- Job: closes the waterway of a DN125 butterfly valve by a quarter turn.
- Datum: centre of the waterway; z along the stem, y along the pipe when shut.
- Rubber seat: 124 mm bore, 12 mm thick, with flats at z = ±59 that must seal round the stem.
- Stem: 22 mm, right through along z. It has an 8 mm cross hole along y at z = 30 for a pin 35 mm long.
- Pipes of 130 mm bore begin at y = ±28 and must be cleared when open.
- Shut, it holds 16 bar from either side, 19.3 kN in all. Turning takes 70 N m; a jam at full air pressure gives 251 N m.
- Water to 90 °C, thermal oil to 180 °C.
- Quantity: 2,000 a year.

Sealing decides the outline. The rim's radius is 63.2 mm, so it sinks 1.2 mm into the rubber, a tenth of its thickness. The rim is 5 mm wide with edges of R 2.3, which wedge the seat aside instead of cutting it. The hub ends stand at z = ±60.5 and press 1.5 mm into the seat's flats.

At the pipe faces the disc reaches √(63.2² − 28²) = 56.7 mm from the centre, 8 mm clear of the pipe.

The plate is 10 mm thick and thins towards the rim. The hub is 30 mm across, 4 mm of wall round the stem, and blends into the plate to keep the flow path open. A 16 mm boss on one side brings the pin's seat to its full 35 mm. At 70 N m the pin's shear stress is 70,000 / 22 / 50 = 63 MPa, in a jam about 230.

Investment casting in 316 gives these blends directly. Hub, bores and the crown of the rim are then machined.

The model, in FreeCAD:

```python
"""Disc."""

import math

import FreeCAD as App
import Part
from FreeCAD import Vector

O = Vector(0, 0, 0)
Y = Vector(0, 1, 0)
Z = Vector(0, 0, 1)
BORE = 124
STEM_D = 22
BITE, HUB_BITE, FLAT_Z = 1.2, 1.5, 59  # how far rim and hub sink into the seat, a tenth of its wall; the seat's hub flats
HUB_D, COLLAR_D, DISC_T, RIM_T, RIM_R, PIN_D, PIN_Z = 30, 36, 10, 5, 2.3, 8, 30
PIN_L, PIN_BOSS = 35, 16  # a boss on the disc's back lengthens the pin's seat
BLEND_R = 6


def turned(outline, way=Z):
    """An outline of (radius, place along the axis), revolved."""
    points = [Vector(r, 0, a) if way == Z else Vector(0, a, r) for r, a in outline]
    return Part.Face(Part.makePolygon(points + points[:1])).revolve(O, way, 360)


def blend_profile():
    """The hub's circle and a strip of the disc, with rounded inner corners."""
    y = DISC_T / 2 + BLEND_R
    centre = Vector(math.sqrt((HUB_D / 2 + BLEND_R) ** 2 - y ** 2), y, 0)
    outward = centre * (1 / centre.Length)
    right = [
        Vector(HUB_D / 2 + 6, DISC_T / 2, 0),
        Vector(centre.x, DISC_T / 2, 0),
        centre - (outward + Y).normalize() * BLEND_R,
        outward * (HUB_D / 2),
    ]
    left = [Vector(-p.x, p.y, 0) for p in right]
    half = [
        Part.LineSegment(left[0] * -1, right[0]).toShape(),
        Part.LineSegment(right[0], right[1]).toShape(),
        Part.Arc(right[1], right[2], right[3]).toShape(),
        Part.Arc(right[3], Vector(0, HUB_D / 2, 0), left[3]).toShape(),
        Part.Arc(left[3], left[2], left[1]).toShape(),
        Part.LineSegment(left[1], left[0]).toShape(),
    ]
    return Part.Face(Part.Wire(half + [e.rotated(O, Z, 180) for e in half]))


def disc_casting():
    end, rim = FLAT_Z + HUB_BITE, BORE / 2 + BITE
    half = [(0, DISC_T / 2), (53, DISC_T / 2), (58, RIM_T / 2), (rim, RIM_T / 2)]
    disc = turned(half + [(r, -y) for r, y in reversed(half)], Y)
    edges = [e for e in disc.Edges if isinstance(e.Curve, Part.Circle) and abs(e.Curve.Radius - rim) < 0.001]
    disc = disc.makeFillet(RIM_R, edges)  # the rounded edge wedges the seat aside
    disc = disc.common(Part.makeBox(2 * BORE, BORE, 2 * end, Vector(-BORE, -BORE / 2, -end)))

    blend = blend_profile().translated(Vector(0, 0, -48)).extrude(Vector(0, 0, 96))
    disc = disc.fuse(blend).removeSplitter()

    hub = [(0, end), (COLLAR_D / 2 - 2.4 * HUB_BITE, end), (COLLAR_D / 2, FLAT_Z), (COLLAR_D / 2, end - 4), (HUB_D / 2, end - 8)]
    disc = disc.fuse(turned(hub + [(r, -z) for r, z in reversed(hub)])).removeSplitter()

    boss = Part.makeCylinder(PIN_BOSS / 2, PIN_L - HUB_D / 2, Vector(0, 0, PIN_Z), Y)
    return disc.fuse(boss).removeSplitter()


disc = disc_casting()
disc = disc.cut(Part.makeCylinder(STEM_D / 2, 2 * BORE, Vector(0, 0, -BORE), Z))
disc = disc.cut(Part.makeCylinder((PIN_D - 0.02) / 2, 2 * HUB_D, Vector(0, -HUB_D, PIN_Z), Y))

result = disc.removeSplitter()
Part.show(result)
```
